Fills an unused low-profile PCIe slot in a server, and comes out when a card is fitted.

- Takes the place of a standard low-profile bracket: 79.2 mm long, 18.42 mm wide, with a tab bent over the end of the slot frame.
- Frame: M3 thread 5.08 mm from the bracket plane and 9.21 mm to one side of the bracket's middle.
- Opening to cover: 64 × 12.7 mm, its middle 36 mm from the tab seat.
- A neighbouring panel stands 1 mm from the tab seat, beside the tab's tip only; behind its face it is hollow and open towards the tab, which leaves room for the screw's head.
- Air must pass, warm at the rear slot: up to 60 °C.
- It must shield against radio noise, so openings are to be small.
- 6,000 a year, two per server.

The 1 mm between tab seat and neighbour settles the sheet: 0.8 mm galvanised steel leaves 0.2 mm. It also conducts, so the blank closes the shield. At 6,000 a year it is stamped in a progressive die.

The outline follows a real card's bracket. The far end narrows to a 10.2 mm tongue. The tab is 19.05 mm wide and offset to one side, because the screw sits at the bracket's edge; this leaves 1.5 mm of metal beside the 3.4 mm hole.

For the air there are 74 round holes of 2 mm, in staggered rows at 3.4 mm pitch. They add up to 230 mm², and the 1.4 mm webs between them are wide enough to punch in 0.8 mm sheet.

CAD program (CadQuery, mm):

```python
"""Short blank."""

from math import radians, sin
import cadquery as cq

SIDES = (-1, 1)

THIN = 0.8
M3_CLEAR = 3.4
BLANK_W = 18.42
SHORT_BLANK = 79.2
BLANK_SCREW_Y = 5.08
TAB_EDGES = (-6.67, 12.38)

length = SHORT_BLANK
pitch = 3.4
row_pitch = pitch * sin(radians(60))

# Flat blank
blank = cq.Workplane("XY").box(length - THIN - 2, THIN, BLANK_W, centered=False).translate(
    (THIN - length, -THIN, -BLANK_W / 2)
)

# Bent sheet
bend = (
    cq.Workplane("XY", origin=(0, 0, TAB_EDGES[0]))
    .moveTo(-5, -THIN)
    .lineTo(-THIN, -THIN)
    .tangentArcPoint((THIN, THIN), relative=False)
    .lineTo(THIN, 11)
    .lineTo(0, 11)
    .lineTo(0, THIN)
    .tangentArcPoint((-THIN, 0), relative=False)
    .lineTo(-5, 0)
    .close()
    .extrude(BLANK_W / 2 - TAB_EDGES[0])
)

# Screw tab
tab = cq.Workplane("XY").box(THIN, 11 - 1.8, TAB_EDGES[1] - TAB_EDGES[0], centered=False).translate(
    (0, 1.8, TAB_EDGES[0])
)
blank = blank.union(bend).union(tab)

# Narrowed end
for side in SIDES:
    corner = (
        cq.Workplane("XZ")
        .polyline([
            (THIN - length, side * 5.1),
            (8 - length, side * 5.1),
            (12.5 - length, side * 9.6),
            (THIN - length, side * 9.6),
        ])
        .close()
        .extrude(THIN)
    )
    blank = blank.cut(corner)

# Screw hole
screw = cq.Workplane("YZ").center(BLANK_SCREW_Y, BLANK_W / 2).circle(M3_CLEAR / 2).extrude(THIN)
blank = blank.cut(screw)

# Staggered vents
for columns, rows in ((4, 11), (3, 10)):
    vents = (
        cq.Workplane("XZ", origin=(-36, 0, 0))
        .rarray(2 * row_pitch, pitch, rows, columns)
        .circle(1)
        .extrude(THIN)
    )
    blank = blank.cut(vents)

result = blank
```
